The right leg of a 7 kg drone plugs into a socket on the body's side; design that socket. Origin: centre of its foot on the wall; x outward, y forward, z up. Foot and holes are turned 7.5° on the wall, so y dips 7.5° toward the front, z leans as much forward, and the leg rakes aft.

The wall is 3 mm thick with 6.2 holes at y ±15, z ±7.5. M3 screws come from inside through a 1.5 mm plate and must always clamp the wall.

The leg's axis starts at (6, 0, 0) and runs down, leaning 22.5° outward. Its plug is 16 square with 5 mm corners, 25 long, tapered 1.5° a side. A key, 3 wide and 1.6 high, faces forward, turned 2.9° outward. The plug's 24 mm shoulder rests on the mouth, 45 down the axis. A hand-turned M26 × 1.5 collar holds it, and needs thread from 36 to 45.

A hard landing on one leg pushes up with 200 N, 110 mm out from the wall. 20,000 a year, outdoors.

A landing brings 200 N × 0.11 m = 22 N m to a small foot. The lower screws pull against its top edge, some 20 mm away: about 550 N each, well within an M3 screw. The socket is die-cast A380.

The foot is 40 × 25 mm and about 5 mm thick, and runs into a barrel 27 mm across along the leg's axis. Four spigots, 6 mm across, locate it in the wall's holes and carry shear. They are 2.7 mm long, shorter than the wall is thick, so the screws clamp the wall and the spigots never touch the plate. Foot and spigots are milled from cast rails, and the M3 threads run through the spigots.

A slide forms the tapered, keyed square, 26 mm deep, so the plug seats on its shoulder and not on the floor. At least 2 mm of metal stays between socket and outer thread. That thread is cut on a lathe about the leg's axis.

CAD program (build123d, mm):

```python
"""Leg socket."""

import functools
import math
from build123d import *

X, Y, Z = Vector(1, 0, 0), Vector(0, 1, 0), Vector(0, 0, 1)
ADD = Mode.ADD
CUT = Mode.SUBTRACT
SIDES = (1, -1)
DRAFT = 1  # mouldings
CAST_DRAFT = 1.5
PITCH = {2: 0.4, 2.5: 0.45, 3: 0.5, 4: 0.7, 26: 1.5, 28: 2}  # ISO 261 threads
FOOT_SCREWS = [(u, v) for u in (15, -15) for v in (7.5, -7.5)]  # arm roots and leg sockets alike
SPIGOT_D = 6
SPIGOT_LENGTH = 2.7
DECK = 268
WAIST = 52
LEG_Y, LEG_LEVEL, LEG_RAKE, LEG_SPLAY, LEG_OFFSET = -20, 250, 7.5, 22.5, 6
LEG_BARREL, LEG_THREAD, LEG_THREAD_FROM, LEG_MOUTH = 27, 26, 36, 45
PLUG_SQUARE = 16
PLUG_DEPTH = 25
PLUG_KEY = (3, 1.6)  # width and height; it points forward, so a leg fits either side but only one way round


def tan(degrees):
    return math.tan(math.radians(degrees))


def across(y):
    """The upright plane at y, with x and z as its axes; it faces aft."""
    return Plane.XZ.offset(-y)


def oblong(w, h, u=0, v=0):
    return [(u + w / 2, v - h / 2), (u + w / 2, v + h / 2), (u - w / 2, v + h / 2), (u - w / 2, v - h / 2)]


def inset(points, by):
    """An anticlockwise polygon with its sides moved inward, all alike or each by its own amount."""
    amounts, sides = by if isinstance(by, list) else [by] * len(points), []
    for (u0, v0), (u1, v1), amount in zip(points, points[1:] + points[:1], amounts):
        length = math.hypot(u1 - u0, v1 - v0)
        a, b = (v0 - v1) / length, (u1 - u0) / length
        sides.append((a, b, a * u0 + b * v0 + amount))
    return [((c * e - b * f) / (a * e - b * d), (a * f - c * d) / (a * e - b * d)) for (a, b, c), (d, e, f) in zip(sides[-1:] + sides, sides)]


def outline(plane, points, radius=0):
    face = Face(Wire.make_polygon([(u, v, 0) for u, v in points]))
    return plane * (face.fillet_2d(radius, face.vertices()) if radius else face)


def blend(*sections, mode=ADD):
    loft(sections, ruled=True, mode=mode)


def prism(plane, points, height, draft=0, radius=0, mode=ADD):
    """Extrudes a polygon, which narrows by its draft."""
    lean = abs(height) * tan(draft)
    if draft:
        blend(outline(plane, points, radius), outline(plane.offset(height), inset(points, lean), radius and max(radius - lean, 0.3)), mode=mode)
    else:
        extrude(outline(plane, points, radius), height, dir=plane.z_dir, mode=mode)


def turned(profile, at=(0, 0, 0), way=Z, mode=ADD):
    """Revolves (radius, height) corners about the axis through at."""
    axis = Plane(at, z_dir=way)
    revolve(outline(Plane(at, x_dir=axis.x_dir, z_dir=-axis.y_dir), profile), Axis(at, way), mode=mode)


def boss(at, way, d, height, draft=0, mode=ADD):
    """A round boss at one place, or at each of a list."""
    foot = (Align.CENTER, Align.CENTER, Align.MIN)
    with Locations(*(Plane(spot, z_dir=way) for spot in (at if isinstance(at, list) else [at]))):
        if draft:
            Cone(d / 2, d / 2 - height * tan(draft), height, align=foot, mode=mode)
        else:
            Cylinder(d / 2, height, align=foot, mode=mode)


def bore(at, way, d, depth, draft=0):
    boss(at, way, d, depth, draft, CUT)


def hole(at, way, d, depth, **finish):
    """A hole that is drilled after casting; tap_depth makes d a thread, ream a fit."""
    return dict(at=Vector(at), along=Vector(way), d=d, depth=depth, **finish)


def drill(holes):
    for h in holes:
        bore(h["at"], h["along"], h["d"], h.get("tap_depth", h["depth"]))
        if "tap_depth" in h:
            bore(h["at"], h["along"], h["d"] - PITCH[h["d"]], h["depth"])


def point(place, x=0, y=0, z=0):
    return (Location(place) * Pos(x, y, z)).position


def heading(place, way):
    return point(place, *way) - point(place)


LEGS = [Pos(s * (WAIST + (DECK - LEG_LEVEL) * tan(DRAFT)), LEG_Y, LEG_LEVEL) * Rot(0, 0, 90 - 90 * s) * Rot(0, -DRAFT, 0) * Rot(-s * LEG_RAKE, 0, 0) for s in SIDES]
STRUT = Pos(LEG_OFFSET, 0, 0) * Rot(0, 180 - LEG_SPLAY, 0)  # z runs down the strut
PLUG_TWIST = -math.degrees(math.atan2(*(heading(LEGS[0] * STRUT, way).Y for way in (X, Y))))  # turns the plug's key into the plane of strut and skid


def foot_holes(x, depth):
    return [hole((x - SPIGOT_LENGTH, u, v), X, 3, depth + 1.5, tap_depth=depth) for u, v in FOOT_SCREWS]


LEG_HOLES = foot_holes(0, 9)


def keyed_square(mouth, depth, play=0):
    width, height = PLUG_KEY
    prism(mouth, oblong(PLUG_SQUARE + play, PLUG_SQUARE + play), -depth, CAST_DRAFT, 5)
    prism(mouth, oblong(width + 4 * play, 4 + 4 * play, 0, PLUG_SQUARE / 2 + height - 2), -depth, CAST_DRAFT)


@functools.cache
def leg_socket_room():
    with BuildPart() as room:
        keyed_square(Plane(STRUT * Rot(0, 0, PLUG_TWIST)).offset(LEG_MOUTH), PLUG_DEPTH + 1, 0.15)
        turned([(0, -2), (3, -2), (7, LEG_MOUTH - PLUG_DEPTH), (0, LEG_MOUTH - PLUG_DEPTH)], point(STRUT), heading(STRUT, Z))
    return room.part


@functools.cache
def leg_socket_casting():
    top, down = point(STRUT), heading(STRUT, Z)
    with BuildPart() as socket:
        turned([(0, -9), (4, -8), (8.5, 0), (LEG_BARREL / 2, 19), (LEG_BARREL / 2, LEG_THREAD_FROM - 3), (LEG_THREAD / 2, LEG_THREAD_FROM - 2.5),
                (LEG_THREAD / 2, LEG_MOUTH - 0.8), (LEG_THREAD / 2 - 0.8, LEG_MOUTH), (0, LEG_MOUTH)], top, down)
        split(bisect_by=Plane.YZ)
        for s in SIDES:
            blend(*(outline(across(s * y), oblong(6.2 - 2 * y * tan(CAST_DRAFT), height, 2.2)) for y, height in ((0, 25), (17, 24), (20, 19))))
        add(leg_socket_room(), mode=CUT)
        for _, v in FOOT_SCREWS[:2]:  # rails that the spigots are cut from
            for s in SIDES:
                prism(across(0), oblong(2 * SPIGOT_LENGTH + 1, SPIGOT_D + 1.6, 0, v), s * 18.6, CAST_DRAFT)
    return socket.part


with BuildPart() as socket:
    add(leg_socket_casting())
    split(bisect_by=Plane.YZ)
    boss([(0, u, v) for u, v in FOOT_SCREWS], -X, SPIGOT_D, SPIGOT_LENGTH)
    drill(LEG_HOLES)

result = socket.part
```
